- What it does: houses the two ball bearings on which a robot's forearm hangs under its upper arm.
- Datum: the upper arm's flat underside; depths count down from it.
- Upper arm: floor 5 mm thick with a 34.5 mm hole, and four M4 screws on a 48 mm circle at 45 degrees that reach 7 mm below the datum.
- Bearings: two of 37 x 25 x 7 mm with a 4 mm spacer between them, so the stack ends at depth 18.
- Forearm: a 28.5 mm sleeve comes up to the lower bearing. Around it a visible ring, 74 mm across, turns with its top at depth 20.5.
- The arm's covers leave an opening of 74.8 mm.
- Load: 20 N hanging, with up to 5 Nm of tipping.
- In plain view, held by hand when teaching, wiped with ethanol.
- 200 needed each year.

With bearing centres 11 mm apart, 5 Nm puts 5,000/11 = 455 N sideways on each bearing. Both must therefore sit tight and in line. I turn the collar from 6061 and bore both seats as one 36.99 mm bore in one chucking, 0.01 mm under the bearings' size.

The bore is 18 mm deep and ends on a lip 1.7 mm thick with a 34.5 mm opening. The lip carries the lower outer ring and leaves 3 mm round the forearm's sleeve. The upper ring ends flush with the top face, where the arm's floor closes the seat.

The outside is 74 mm, in line with the forearm's ring and inside the covers' opening. At 19.7 mm high, the collar stays 0.8 mm clear of that ring. Four M4 threads take the arm's screws, with 3.5 mm of wall between thread and bearing seat. The edges are chamfered for the hand, a fine groove runs round the outside, and plain 6061 bears the wiping with ethanol.

CAD program (build123d, mm):

```python
"""Elbow collar."""

from collections import namedtuple
from math import cos, degrees, radians, sin
from build123d import *

BASE_TURN = -40
SEAT_Z = 17.5
GEAR_Z = 20
MODULE, GEAR_TEETH, PINION_TEETH = 1.5, 168, 18
LASH = degrees(0.1 / (PINION_TEETH / 2))
DECK_Z = 30.5
PLINTH = 44
NEST_FLOOR = 50
GROOVE_TURN = 124
SPINE_BACK = 150
SPINE_TOP = 772
SPINE_X = 40
BAY_BACK = 126
STRIP_X = 41.5
BAND_Z = 776
STRIP_L = BAND_Z - PLINTH - 0.5
STRIP_Z = PLINTH + STRIP_L / 2
LIGHT_Z = BAND_Z + 1
RAIL_Y = 101.5
RAIL_Z = 77
BLOCK_Y = 77.5
RAISED = 342.5
BLOCK_Z = RAIL_Z + RAISED
BELT_Y = 106
DRIVE_Z = 65
IDLER_Z = 752
CLAMP_Y = BLOCK_Y + 2
STOP_Y = 88
STOP_Z = RAIL_Z - 8
CHAIN_X = -24.5
CHAIN_R = 18
CHAIN_H = 10
CHAIN_PITCH = 16
CHAIN_Y, CHAIN_Z = BAY_BACK - 2 * CHAIN_R - CHAIN_H, BLOCK_Z - CHAIN_PITCH
LINK, ELBOW_TURN, WRIST_TURN, ARM_Z, FORE_Z = 217, 25, -46, 458, 400
ROOT = 286
ARM_H = 28
ARM_FLOOR = 5
ARM_LID = 2
ELBOW_D = 74
ELBOW_H = 19.7
ELBOW_SEAT = 18
FORE_H = 27
FORE_FLOOR = 3
LEDGE = 10
PILLAR = 15
ELBOW_CENTRES = 266.4
WRIST_CENTRES = 160.1
WRIST_MOTOR_Y = WRIST_CENTRES - LINK
FORK_HOLES = (34, 41)
GRIP_DROP, GRIP_SEAM, CHASSIS_Z, CHASSIS_TOP, PLATE_Z, PLATE_TOP = 61, 32, 16, 19, 44, 48
KNOBS = [(-31, -42), (31, -42)]
KNOB_H = 2.6
LOBE_TOP = 50
PIVOT_Y = 31
PIVOT_Z = PLATE_Z + 1.5
KNOB_RISE = (0.3, 0)
RACK_Y = -63
RACK_Z = 3
RACK_H = 5
RACK_END = 52.5
SLIDE_Y = 14.5
SLIDE_X = -4.5
FINGER_T = 5
SPRING_X = (-36.5, 23.5)
SPRING_Y = 29.5
POST_T = 6
ROD_L = 2 * (POST_T - SPRING_X[0])
UP, DOWN, AHEAD, BEHIND, LEFT, RIGHT = Rot(0, 0, 0), Rot(180, 0, 0), Rot(90, 0, 0), Rot(-90, 0, 0), Rot(0, -90, 0), Rot(0, 90, 0)
BASE, TOWER, LIFT = Rot(Z=BASE_TURN), Pos(0, 0, 0), Pos(0, 0, BLOCK_Z)
ARM, FORE = Pos(0, -LINK, ARM_Z), Pos(0, -LINK, FORE_Z) * Rot(Z=ELBOW_TURN)
NOSE = FORE * Pos(0, -LINK)
WRIST = NOSE * Rot(Z=WRIST_TURN)
GRIP = WRIST * Pos(Z=-GRIP_DROP)
JAWS = [GRIP * Pos(0, RACK_Y) * Rot(Z=turn) for turn in (0, 180)]
MESH = BASE_TURN + 73 * 360 / GEAR_TEETH
BASE_DRIVE = Rot(Z=MESH) * Pos(MODULE * (GEAR_TEETH + PINION_TEETH) / 2, 0, PLINTH) * Rot(Z=-MESH) * DOWN
BASE_ROTOR = BASE_DRIVE * Rot(Z=-MESH - 180 / PINION_TEETH - LASH / 2)
LIFT_DRIVE = Pos(SPINE_X, BELT_Y, DRIVE_Z) * LEFT
ELBOW_DRIVE = ARM * Pos(0, ELBOW_CENTRES)
GRIP_DRIVE = JAWS[0] * Pos(Z=CHASSIS_TOP) * DOWN
CONTROLLER = Plane((-SPINE_X - 6, 120, 320), x_dir=(0, -1, 0), z_dir=(-1, 0, 0)).location
CHAIN_FIXED = Pos(CHAIN_X, BAY_BACK, CHAIN_Z) * AHEAD


def polar(r, angle):
    return r * cos(radians(angle)), r * sin(radians(angle))


def grid(way, xs, ys, zs):
    return [Pos(x, y, z) * way for x in xs for y in ys for z in zs]


def circle(way, d, count, z, start=0, y=0):
    return [Pos(0, y) * Pos(*polar(d / 2, start + 360 * k / count), z) * way for k in range(count)]


CLIPS = [*grid(LEFT * Rot(Z=90), [-SPINE_X], [92], (90, 160)), Pos(-SPINE_X, 120, 180) * LEFT * Rot(Z=90), *grid(RIGHT * Rot(Z=90), [SPINE_X], [120], (270, 390))]
LIGHT_CLIPS = grid(LEFT * Rot(Z=90), [-SPINE_X], [95], (480, 600, 720))
SIDE_CLIP, LID_CLIPS = Pos(32, 247.5, 12) * RIGHT * Rot(Z=90), grid(UP, [0], (170, 76), [ARM_H + ARM_LID])
Screw = namedtuple("Screw", "kind d length frame places")
CAP, BUTTON, SUNK, GRUB = "ISO4762", "ISO7380", "ISO10642", "ISO4026"
PITCH = {2: 0.4, 2.5: 0.45, 3: 0.5, 4: 0.7, 5: 0.8, 6: 1}
FLANGE = grid(DOWN, (-16.5, 16.5), (-16.5, 16.5), [-5])
CONTROLLER_HOLES = grid(UP, (-22, 22), (-65, 65), [1.6])
SCREWS = {
    "Bearing screw": Screw(CAP, 5, 20, BASE, circle(UP, 105, 8, SEAT_Z + 9.6, 22.5)),
    "Gear screw": Screw(CAP, 4, 12, BASE, circle(UP, 231, 6, GEAR_Z + 3.6, 15)),
    "Post screw": Screw(CAP, 4, 12, BASE, [Pos(Z=5) * DOWN]),
    "Nest screw": Screw(SUNK, 4, 20, BASE, [Pos(Z=NEST_FLOOR)]),
    "Deck screw": Screw(CAP, 5, 20, TOWER, circle(UP, 65, 8, PLINTH - 5.5, GROOVE_TURN + 22.5)),
    "Spine screw": Screw(CAP, 5, 20, TOWER, grid(DOWN, (-34, 0, 34), [145], [DECK_Z + 5.5]) + [Pos(0, 107.5, DECK_Z + 5.5) * DOWN]),
    "Stop screw": Screw(CAP, 4, 16, TOWER, [Pos(3, STOP_Y, DECK_Z + 5.5) * DOWN]),
    "Bumper screw": Screw(CAP, 6, 16, TOWER, [Pos(-9, STOP_Y, STOP_Z) * LEFT]),
    "Rail screw": Screw(CAP, 3, 14, TOWER, grid(AHEAD, [0], [RAIL_Y - 8], range(RAIL_Z + 17, SPINE_TOP, 60))),
    "Base servo screw": Screw(CAP, 3, 12, TOWER, [BASE_DRIVE * p for p in FLANGE]),
    "Lift servo screw": Screw(CAP, 3, 10, TOWER, [LIFT_DRIVE * p for p in FLANGE]),
    "Idler screw": Screw(CAP, 5, 12, TOWER, [Pos(SPINE_X + 1, BELT_Y, IDLER_Z) * RIGHT]),
    "Controller screw": Screw(CAP, 3, 12, TOWER, [CONTROLLER * p for p in CONTROLLER_HOLES]),
    "Tower clip screw": Screw(BUTTON, 3, 6, TOWER, [p * Pos(Z=1.5) for p in CLIPS + LIGHT_CLIPS]),
    "Head screw": Screw(BUTTON, 4, 12, TOWER, grid(UP, (-34, 0, 34), [145], [BAND_Z]) + [Pos(0, 107.5, BAND_Z)]),
    "Strip screw": Screw(BUTTON, 2.5, 6, TOWER, [Pos(Z=STRIP_Z) * Rot(Y=a) * p for a in (0, 180) for p in grid(RIGHT, [STRIP_X], [82.7], range(-310, 300, 200))]),
    "Chain screw": Screw(SUNK, 3, 8, TOWER, [CHAIN_FIXED * p for p in grid(UP, [0], (9.5, 18.5), [2.5])]),
    "Light screw": Screw(CAP, 3, 6, TOWER, grid(UP, (-55, 28), [108], [LIGHT_Z + 1.6])),
    "Cover screw": Screw(BUTTON, 4, 12, TOWER, grid(BEHIND, (-14, 14), [SPINE_BACK + 3.8], range(95, SPINE_TOP, 210))),
    "Cap screw": Screw(CAP, 3, 10, TOWER, grid(DOWN, (-50, 45), [132], [SPINE_TOP])),
    "Block screw": Screw(CAP, 4, 8, LIFT, grid(AHEAD, (-13, 13), [BLOCK_Y - 3.5], (15.5, 41.5))),
    "Clamp screw": Screw(CAP, 3, 20, LIFT, grid(AHEAD, [30.5], [CLAMP_Y], (9.5, 18.5))),
    "Carriage chain screw": Screw(CAP, 3, 8, LIFT, grid(AHEAD, [CHAIN_X + 3.5], [CHAIN_Y - 8], (9.5, 18.5))),
    "Arm screw": Screw(CAP, 4, 12, ARM, grid(AHEAD, (-19, 19), [ROOT - 5], (9.5, 19))),
    "Elbow collar screw": Screw(BUTTON, 4, 12, ARM, circle(UP, 48, 4, ARM_FLOOR, 45)),
    "Elbow servo screw": Screw(CAP, 3, 10, ARM, circle(UP, 28, 4, ARM_FLOOR, 45, ELBOW_CENTRES)),
    "Elbow fork screw": Screw(BUTTON, 3, 6, ARM, grid(UP, [0], FORK_HOLES, [ARM_H + 1.5])),
    "Arm lid screw": Screw(BUTTON, 3, 8, ARM, grid(UP, (-29, 29), range(52, ROOT, 45), [ARM_H + ARM_LID]) + [p * Pos(Z=1.5) for p in LID_CLIPS]),
    "Arm clip screw": Screw(BUTTON, 3, 6, ARM, [SIDE_CLIP * Pos(Z=1.5)]),
    "Arm cover screw": Screw(CAP, 3, 14, ARM, grid(DOWN, (-20, 20), [225], [-3]) + [Pos(0, 100, -3) * DOWN]),
    "Elbow shaft screw": Screw(CAP, 4, 20, FORE, circle(DOWN, 38, 4, FORE_H - 15.5, 45)),
    "Wrist collar screw": Screw(SUNK, 3, 8, FORE, circle(UP, 33.5, 4, FORE_FLOOR, 45, -LINK)),
    "Wrist servo screw": Screw(CAP, 3, 8, FORE, grid(DOWN, (-19.5, 19.5), [WRIST_MOTOR_Y], [LEDGE - 4])),
    "Wrist fork screw": Screw(BUTTON, 3, 6, FORE, [Pos(0, FORK_HOLES[1] - LINK, PILLAR + 1.5)]),
    "Forearm lid screw": Screw(SUNK, 3, 16, FORE, [Pos(0, FORK_HOLES[0] - LINK, PILLAR + 10.5)]),
    "Forearm board screw": Screw(BUTTON, 3, 6, FORE, grid(UP, [0], (-88, -160), [PILLAR + 1.6])),
    "Forearm cover screw": Screw(CAP, 3, 20, FORE, grid(DOWN, (-20, 20), [-110], [LEDGE - 5])),
    "Wrist plate screw": Screw(SUNK, 3, 8, GRIP, circle(UP, 28, 4, PLATE_TOP, 45)),
    "Pivot screw": Screw(BUTTON, 4, 12, GRIP, [Pos(0, PIVOT_Y, PIVOT_Z + 2.5)]),
    "Pivot post screw": Screw(BUTTON, 4, 8, GRIP, [Pos(0, PIVOT_Y, CHASSIS_Z) * DOWN]),
    "Knob screw": Screw(SUNK, 2.5, 8, GRIP, [Pos(*p, LOBE_TOP + KNOB_H + rise) for p, rise in zip(KNOBS, KNOB_RISE)]),
    "Actuator screw": Screw(CAP, 2, 5, GRIP, [Pos(x, y + dy, CHASSIS_TOP + 2.5) for x, y in KNOBS for dy in (-10.5, 10.5)]),
    "Grip motor screw": Screw(CAP, 2, 5, GRIP, grid(UP, [0], (RACK_Y - 9, RACK_Y + 9), [CHASSIS_TOP + 2])),
    "Camera screw": Screw(CAP, 2, 5, GRIP, grid(UP, (-16, 16), [-83], [CHASSIS_TOP + 2])),
    "Gripper board screw": Screw(CAP, 3, 8, GRIP, [Pos(0, 19, CHASSIS_TOP + 4.6)]),
    "Gripper lid screw": Screw(CAP, 2.5, 16, GRIP, grid(UP, (-17, 17), [-43], [GRIP_SEAM])),
    "Rod post screw": Screw(CAP, 2.5, 10, GRIP, grid(DOWN, ((POST_T - ROD_L) / 2, (ROD_L - POST_T) / 2), [RACK_Y + SPRING_Y - 8], [CHASSIS_Z - 7.5])),
    "Slide screw": Screw(CAP, 2, 5, GRIP, grid(DOWN, range(-30, 31, 15), (RACK_Y - SLIDE_Y, RACK_Y + SLIDE_Y), [CHASSIS_Z - 2.3])),
    "Rack screw": Screw(CAP, 2, 5, JAWS[0], [Rot(Z=a) * p for a in (0, 180) for p in grid(DOWN, (SLIDE_X - 6.5, SLIDE_X + 6.5), (-SLIDE_Y - 6, -SLIDE_Y + 6), [RACK_Z + 2.2])]),
    "Finger screw": Screw(CAP, 2.5, 10, JAWS[0], [Rot(Z=a) * p for a in (0, 180) for p in grid(RIGHT, [RACK_END + FINGER_T], (-7, 7), [RACK_Z + RACK_H / 2])]),
    "Shell screw": Screw(CAP, 3, 10, GRIP, grid(DOWN, (-31, 31), [-19], [CHASSIS_Z - 2.5]) + [Pos(10, 28, CHASSIS_Z - 2.5) * DOWN]),
    "Base pinion screw": Screw(GRUB, 4, 5, BASE_ROTOR, [Pos(8.5, 0, 9.5) * RIGHT]),
    "Lift pulley screw": Screw(GRUB, 4, 5, LIFT_DRIVE, [Pos(8.5, 0, 9) * RIGHT]),
    "Elbow pinion screw": Screw(GRUB, 3, 4, ELBOW_DRIVE, [Pos(6, 0, 6.4) * RIGHT]),
    "Grip pinion screw": Screw(GRUB, 2, 3, GRIP_DRIVE, [Pos(4, 0, 8) * RIGHT]),
}
CUT = Mode.SUBTRACT
ON = (Align.CENTER, Align.CENTER, Align.MIN)


def disc(d, z0, z1, mode=Mode.ADD, at=((0, 0),)):
    with Locations(*at), Locations((0, 0, z0)):
        Cylinder(d / 2, z1 - z0, align=ON, mode=mode)


def turned(profile):
    """A revolved outline of (diameter, height)."""
    with BuildSketch(Plane.XZ, mode=Mode.PRIVATE) as section:
        Polygon(*[(d / 2, z) for d, z in profile], align=None)
    revolve(section.sketch, Axis.Z)


def seats(name, frame=None):
    """Where these screws stand, seen from another frame than their own if one is given."""
    screw = SCREWS[name]
    return [frame.inverse() * screw.frame * p for p in screw.places] if frame else screw.places


def blind(d, depth, core, more, places):
    """A tapped or reamed hole over its deeper drilled core."""
    disc(d, -depth, 0, CUT, places)
    disc(core, -depth - more, 0, CUT, places)
    with Locations(*places), Locations(Pos(Z=-depth - more) * DOWN):
        Cone(core / 2, 0, 0.3 * core, align=ON, mode=CUT)


def tap(*names, frame=None, more=0):
    """Threads that go two pitches past the screw's tip, drilled two more."""
    for name in names:
        _, d, length, *_ = SCREWS[name]
        blind(d, length + more + 2 * PITCH[d], d - PITCH[d], 2 * PITCH[d], seats(name, frame))


def collar(d, h, seat, depth):
    return [(seat - 2.5, -h), (d - 1, -h), (d, 0.5 - h), (d, -0.5), (d - 1, 0), (seat + 0.6, 0), (seat, -0.6), (seat, -depth), (seat - 2.5, -depth)]


ELBOW_COLLAR = collar(ELBOW_D, ELBOW_H, 36.99, ELBOW_SEAT)
COLLAR_LINE = (ELBOW_D - 1, -16.5, -15.6)


def groove(d, z0, z1):
    with BuildSketch(Plane.XY.offset(z0), mode=Mode.PRIVATE) as ring:
        Circle(d / 2 + 3)
        Circle(d / 2, mode=CUT)
    extrude(ring.sketch, z1 - z0, mode=CUT)


with BuildPart() as housing:
    turned(ELBOW_COLLAR)
    groove(*COLLAR_LINE)
    tap("Elbow collar screw")

result = housing.part
```
